Background: a 10 kg drone has its larger wing at the tail, about 440 mm behind the centre of gravity, and the balance margin is only some 19 mm. Mass here is unwelcome.

Requirements for the underside of its starboard half:
- Span from station 54 (root fairing) to 717 (nacelle cover), with a small gap at each end.
- Chord 280 mm at the root and 128 mm at station 716; depth below the chord line 13 and 7.5 mm.
- Inner face 0.5 mm inside the aerofoil, where six bonded ribs sit. The longest bay, stations 552 to 714, is 162 mm.
- Laps on a nose strip at the leading edge and on a tail strip whose shoulder is 7 mm ahead of the trailing edge.
- The tilt drive can twist the wing with 4.8 N m; the narrow end encloses 1,760 mm².
- The spar inside is aluminium. Rain, stones, −10 to 45 °C.
- 120 a year.

Weight decides the thickness. The skin covers about 0.13 m², so 0.4 mm of 5052-H32 weighs 140 g, and 0.5 mm would add 35 g. On all four skins of such a wing, 0.5 mm would move the centre of gravity aft by 0.14 × 440 / 10 = 6 mm, a third of the margin.

The thinner sheet still carries the twist. At the narrow end 4,800 / (2 × 1,760) is 1.4 N/mm, or 3.4 MPa; a flat sheet in the outer bay would wrinkle near 5 MPa, and this one is curved.

It is stretched from a laser-cut blank between lock beads, trimmed, anodised and painted. The inner face sits where the ribs need it, so the outer face lies 0.1 mm inside the aerofoil. The skin runs from station 54.5 to 716 and ends square at the tail strip's shoulder. The underside has no raised root and needs no holes.

The part in build123d (millimetres):

```python
"""Rear lower skin starboard."""

import math
from functools import cache
from build123d import *

PORT, STARBOARD = 1, -1
FRONT, REAR = 0, 1
UPPER, LOWER = 1, -1
SUBTRACT = Mode.SUBTRACT
SPAR_Y, SPAR_Z, DROOP, INCIDENCE = (-425, 461), (299, 295), (8, 0), (1, 0)
ROOT, NACELLE_AT = 54, (615, 751)  # along the spar
ROOT_FOIL = ((128, 12, 7.5), (280, 21, 13))
END_FOIL = (128, 12, 7.5)
SHOULDER, SHOULDER_RUN = 6, 80
FOIL = [(0, 0), (0.01, 0.25), (0.04, 0.48), (0.1, 0.7), (0.2, 0.89), (0.3, 0.98), (0.4, 1),
        (0.5, 0.97), (0.6, 0.87), (0.7, 0.72), (0.8, 0.52), (0.9, 0.28), (1, 0)]  # shares of chord and height
AXIS_AT, SPAR_RISE = 0.47, 2.3  # the spar's place on the chord, and above it
SKIN, SKIN_GAP, ROOT_GAP = (0.5, 0.4), 0.09, 0.5  # the front skins take the legs' loads
TAIL_CUT = 7
LEG_X = 278
LEG_Y = -475
LEG_TOP = (258, 49, 12)
ROD_HOLE = 6.8
LEG_ROD_Y = -461
LEG_FLANGE = (46, 34, 4)
LEG_SCREWS = (17, (-467, -443))
TAPPING_HOLE = 3.4
COVER_END = 34
SPLIT_GAP = 1


def length(run):
    return run[1] - run[0]


def bore(d, at, run):
    """A cylinder along the z of a place."""
    return Solid.make_cylinder(d / 2, length(run), Plane(at * Pos(0, 0, run[0])))


def wing_place(wing, side=PORT):
    return Pos(0, SPAR_Y[wing], SPAR_Z[wing]) * Rot(0, side * DROOP[wing], 0) * Rot(-INCIDENCE[wing], 0, 0)


def wing_end(wing):
    return NACELLE_AT[wing] - COVER_END - SPLIT_GAP


def between(rows, at):
    """The row at a station, on curves that pass through the rows and never overshoot them."""
    k = max(i for i in range(len(rows) - 1) if rows[i][0] <= at or i == 0)
    h = rows[k + 1][0] - rows[k][0]
    t = (at - rows[k][0]) / h

    def slope(i, c):
        p, q = ((rows[j + 1][c] - rows[j][c]) / (rows[j + 1][0] - rows[j][0]) for j in (max(i - 1, 0), min(i, len(rows) - 2)))
        return 2 * p * q / (p + q) if p * q > 0 else 0

    return (at, *((1 - t) ** 2 * ((1 + 2 * t) * rows[k][c] + t * h * slope(k, c))
                  + t * t * ((3 - 2 * t) * rows[k + 1][c] + (t - 1) * h * slope(k + 1, c)) for c in range(1, len(rows[0]))))


def closed(*edges):
    """A wire through these curves, with straight lines across the gaps between them."""
    out = []
    for a, b in zip(edges, edges[1:] + edges[:1]):
        out += [a, Edge.make_line(a @ 1, b @ 0)] if (a @ 1 - b @ 0).length > 1e-5 else [a]
    return Wire(out)


def lofted(section, *runs):
    """One loft for each run of stations, end to end."""
    first, *rest = (Solid.make_loft([section(at) for at in run]) for run in runs)
    return first.fuse(*rest) if rest else first


def foil_curve(x, chord, height, way, inset=0.0, lift=-SPAR_RISE, stations=len(FOIL), strake=0.0):
    """One face of the aerofoil, from the nose aft; inset moves it square to itself, strake draws its nose forward."""
    crest = max(FOIL, key=lambda row: row[1])[0]
    spots = [Vector(x, (u - AXIS_AT) * chord - strake * max(1 - u / crest, 0) ** 2, way * f * height) for u, f in FOIL]
    legs = [(b - a).normalized() for a, b in zip(spots, spots[1:])]
    ways = [Vector(0, 0, way), *((a + b).normalized() for a, b in zip(legs, legs[1:])), legs[-1]]
    points = [p + Vector(0, t.Z, -t.Y) * way * inset + Vector(0, 0, lift) for p, t in zip(spots, ways)]
    if inset > 0:
        points[-1] = Vector(x, spots[-1].Y - inset / abs(legs[-1].Z), lift)
    points, steps = points[:stations], [math.sqrt(u) for u, _ in FOIL[:stations]]
    ends = [Vector(0, 0, (points[1].Z - lift) / steps[1]), (points[-1] - points[-2]) / (steps[-1] - steps[-2])]
    return Edge.make_spline(points, ends, parameters=steps, scale=False)


def wing_row(wing, s):
    """Chord and heights of an inner wing at station s."""
    t = (s - ROOT) / (wing_end(wing) - ROOT)
    chord, above, below = (a + (b - a) * t for a, b in zip(ROOT_FOIL[wing], END_FOIL))
    return chord, above + SHOULDER * max(1 - (s - ROOT) / SHOULDER_RUN, 0) ** 2, below


def wing_stations(wing):
    return (ROOT + ROOT_GAP, ROOT + SHOULDER_RUN / 2, ROOT + SHOULDER_RUN), (ROOT + SHOULDER_RUN, wing_end(wing))


def trailing_edge(wing, s):
    return (1 - AXIS_AT) * wing_row(wing, s)[0]


def skin_curve(wing, way, s, inset):
    chord, above, below = wing_row(wing, s)
    return foil_curve(s, chord, (above if way == UPPER else below) - SKIN_GAP, way, inset, way * SKIN_GAP - SPAR_RISE)


def leg_screw_seats():
    """Under the flange of the port leg: the screws' seats, from the leg's foot."""
    chord, _, below = END_FOIL
    slope, lean = (math.tan(math.radians(angle[FRONT])) for angle in (DROOP, INCIDENCE))
    seats = []
    for y in LEG_SCREWS[1]:
        skin_below = SPAR_RISE + below * between(FOIL, AXIS_AT + (y - SPAR_Y[FRONT]) / chord)[1] + (y - SPAR_Y[FRONT]) * lean
        seats += [(x, y - LEG_Y, round(SPAR_Z[FRONT] - (LEG_X + x) * slope - skin_below - LEG_FLANGE[2] + 0.8, 1)) for x in (LEG_SCREWS[0], -LEG_SCREWS[0])]
    return seats


def leg_holes():
    """Diameter and place in the port front wing of the holes for the leg's rod and screws, each just under the skin."""
    foot = wing_place(FRONT).inverse() * Pos(LEG_X, LEG_Y, 0)
    return [(ROD_HOLE, foot * Pos(0, LEG_ROD_Y - LEG_Y, LEG_TOP[0] - 10)), *((TAPPING_HOLE + 1.6, foot * Pos(*seat)) for seat in leg_screw_seats())]


def skin_faces(wing):
    """How far the skin's outer and inner face lie inside the aerofoil: both wings share the inner one, and so their end rib."""
    return max(SKIN) - SKIN[wing], max(SKIN)


@cache
def skin(wing, way):
    outer, inner = skin_faces(wing)
    with BuildPart() as part:
        add(lofted(lambda s: closed(skin_curve(wing, way, s, outer), skin_curve(wing, way, s, inner).reversed()), *wing_stations(wing)))
        with BuildSketch():
            ends = (ROOT, wing_end(wing) + 1)
            Polygon(*((s, trailing_edge(wing, s) + aft) for run, aft in ((ends, -TAIL_CUT), (ends[::-1], TAIL_CUT)) for s in run), align=None)
        extrude(amount=20, both=True, mode=SUBTRACT)
        if (wing, way) == (FRONT, LOWER):
            add([bore(d, at, (0, 9)) for d, at in leg_holes()], mode=SUBTRACT)
    return part.part


part = skin(REAR, LOWER)
side = STARBOARD

result = part if side == PORT else part.mirror(Plane.YZ)
```
